The poppet shuts the intake of a screw compressor, and must also shut by itself when air flows back.

Datum: the plane on which its seal lies, on the valve's axis, z up toward the seat.

- Seat: flat, at z = 2 when shut, round a 38 mm throat; the chamber below is 56 mm wide.
- Seal: rubber ring 44 x 29.1 x 2 mm, held without glue or screws.
- Stem: 10 mm, with a bush 12 mm outside and 20 mm long, on which the poppet slides freely.
- Stem's washer: 18 mm across, at z = -8. It lifts the poppet with a 223 N spring.
- Idling: shut, it must admit enough air to hold about 2 bar in a sump that vents through a 2 mm orifice. A rubber flap, 34 x 15 x 1 mm, on the underside stops return flow there.

After a stop, 14 bar presses from below. Oil mist, about 100 °C. 400 a year.

Back flow has to lift this part, so it should be light. In 6061 it weighs 10.5 cm³ x 2.7 = 28 g; steel would be three times that. It is turned from bar, with the seal's face and the bush's bore cut in one chucking, so the seal meets its seat squarely.

- **Disc 44 mm, 5 mm thick.** It backs the whole seal. Taken as a plain plate over the 38 mm throat, it bears about 1.24 x 1.4 x (19 / 5)² = 25 MPa at 14 bar.
- **Pilot 30 mm under a 33 mm lip.** The seal is stretched over the lip and grips the pilot, so nothing can come loose and be drawn into the rotors.
- **Hub 20 mm long.** It holds the whole bush. At twice the stem's diameter, this length keeps the poppet from tilting and jamming.
- **Two 2.5 mm bleed holes.** Their area is 3.1 times the orifice's, which balances at about 3.1 bar absolute, or 2 bar on the gauge.
- **Groove under the disc.** The flap snaps into it and covers both holes.

The model, in OpenSCAD:

```openscad
// Intake poppet. Its seal is stretched over the lip, and lies on z = 0; the bleed holes admit the idling air, and their flap is stretched into the hub's groove.

$fn = 96;
eps = 0.01;

SIDES = [1, -1];
GUIDE_D = 12;
POPPET_D = 44;
POPPET_T = 5;
POPPET_PILOT = 30;
POPPET_LIP = [33, 3.5];  // diameter, height at which it ends
POPPET_HUB = [18, 20];   // diameter, length
POPPET_TAIL = 8;
POPPET_LEAD_IN = 2;
FLAP_BORE = 15;
FLAP_GROOVE = 1.1;
BLEED_R = 12;
BLEED_D = 2.5;
DISC_SEAL_T = 2;

hub_d = POPPET_HUB[0];
hub_l = POPPET_HUB[1];

// The poppet's half section: each point is (radius, height).
module half() {
    polygon([
        [GUIDE_D / 2, -POPPET_TAIL],
        [hub_d / 2, -POPPET_TAIL],
        [hub_d / 2, -POPPET_T - FLAP_GROOVE],
        [FLAP_BORE / 2, -POPPET_T - FLAP_GROOVE],
        [FLAP_BORE / 2, -POPPET_T],
        [POPPET_D / 2 - POPPET_LEAD_IN, -POPPET_T],
        [POPPET_D / 2, -POPPET_T + POPPET_LEAD_IN],
        [POPPET_D / 2, 0],
        [POPPET_PILOT / 2, 0],
        [POPPET_PILOT / 2, DISC_SEAL_T],
        [POPPET_LIP[0] / 2, DISC_SEAL_T],
        [POPPET_LIP[0] / 2, POPPET_LIP[1]],
        [hub_d / 2, POPPET_LIP[1]],
        [hub_d / 2, hub_l - POPPET_TAIL],
        [GUIDE_D / 2, hub_l - POPPET_TAIL]
    ]);
}

module bleed_holes() {
    for (s = SIDES)
        translate([s * BLEED_R, 0, -POPPET_T - 1])
            cylinder(d = BLEED_D, h = POPPET_LIP[1] + POPPET_T + 1 + eps);
}

module poppet() {
    difference() {
        rotate_extrude() half();
        bleed_holes();
    }
}

poppet();
```
